A drone's flight controller and radio must be kept from the rotors' shaking. Each shares one of these trays with another unit; the tray floats on four rubber mounts. Dimensions are from the tray's middle.

- Mounts: solid rubber, 15 mm across and 15 mm high, with M4 threads at x ±34, y ±42. The screw heads are 7.6 mm across.
- Two units side by side, centred at y ±44. Each has a flange 60 mm square and 3 mm thick, with M3 × 6 screws on a 52 mm square. One of them may be a bare board on 6 mm long M3 studs, on the same square.
- The heaviest pair weighs 260 g.
- Cover pillars limit the tray to y ±95; the deck below is 92 mm wide.
- The rotors turn at 25 Hz in loaded hover and at 17 Hz when the drone is empty, two blades each.
- 200 trays a year, under a cover but in damp air.

This is a flat plate, 84 × 172 mm, laser-cut from 3 mm 5052 sheet and anodised. The units' screws go straight into tapped M3 holes. A 6 mm screw through a 3 mm flange leaves 3 mm of thread, exactly the sheet's thickness, and there are no nuts to reach from below.

The mounts' screws lie at x ±34. Their heads end 0.2 mm outside the units' flanges, so a unit can be changed without disturbing the tray. The 84 mm width then leaves 5.75 mm of metal outside each screw hole.

A 36 mm square window under each unit and a 50 × 16 mm slot between them take out metal that carries nothing. About 90 g remains.

On the solid rubber mounts it is given, the tray doesn't keep the shaking out. Tray and heaviest pair weigh 350 g, 87.5 g a mount. Even in soft rubber of 1.7 MPa a mount has 1.7 × 177 / 15 = 20 N/mm upright and about 5 N/mm sideways, which puts the natural frequencies at about 76 and 38 Hz. Mounts only begin to isolate at 1.4 times that, so the rotors' 17 to 25 Hz and their blades' 34 to 50 Hz all arrive amplified. So the mounts must change before trays are made: their designer is asked for soft gel ones of the same height and threads, with at most 0.3 N/mm in every direction under the heaviest pair, and at most 0.17 N/mm where tray and units weigh only 200 g. Either tray then sags 3 mm, lies at 9 Hz and passes about a sixth of the 25 Hz shaking and two fifths of the 17 Hz. On 0.3 N/mm the lighter one would lie at 12 Hz and keep out none of the 17 Hz. The gel mounts' screws fit the same four holes in the tray. The units' leads must reach them in slack bends, since a taut lead would carry the shaking past the mounts.

The model, in OpenSCAD:

```openscad
// Avionics tray. Floats on four dampers over the upper deck and takes two units

$fn = 96;

SIDES = [-1, 1];  // right, left
CLEAR_4 = 4.5;  // clearance hole
DAMPERS = [for (x = [-34, 34], y = [-42, 42]) [x, y]];
TRAY = [84, 172];
TRAY_T = 3;
STATION_Y = 44;
STATION = [52, 52];
STATION_HOLES = [for (x = SIDES, y = SIDES) [x * STATION[0] / 2, y * STATION[1] / 2]];

module rounded_rectangle(size, r) {
    offset(r = r)
        square([size[0] - 2 * r, size[1] - 2 * r], center = true);
}

module slot(length, width) {
    hull()
        for (side = SIDES)
            translate([side * (length - width) / 2, 0])
                circle(d = width);
}

linear_extrude(height = TRAY_T)
    difference() {
        rounded_rectangle(TRAY, 6);
        for (side = SIDES)
            translate([0, side * STATION_Y])
                rounded_rectangle([36, 36], 5);
        slot(50, 16);
        for (at = DAMPERS)
            translate(at)
                circle(d = CLEAR_4);
        for (side = SIDES, at = STATION_HOLES)
            translate([at[0], at[1] + side * STATION_Y])
                circle(d = 3);
    }
```
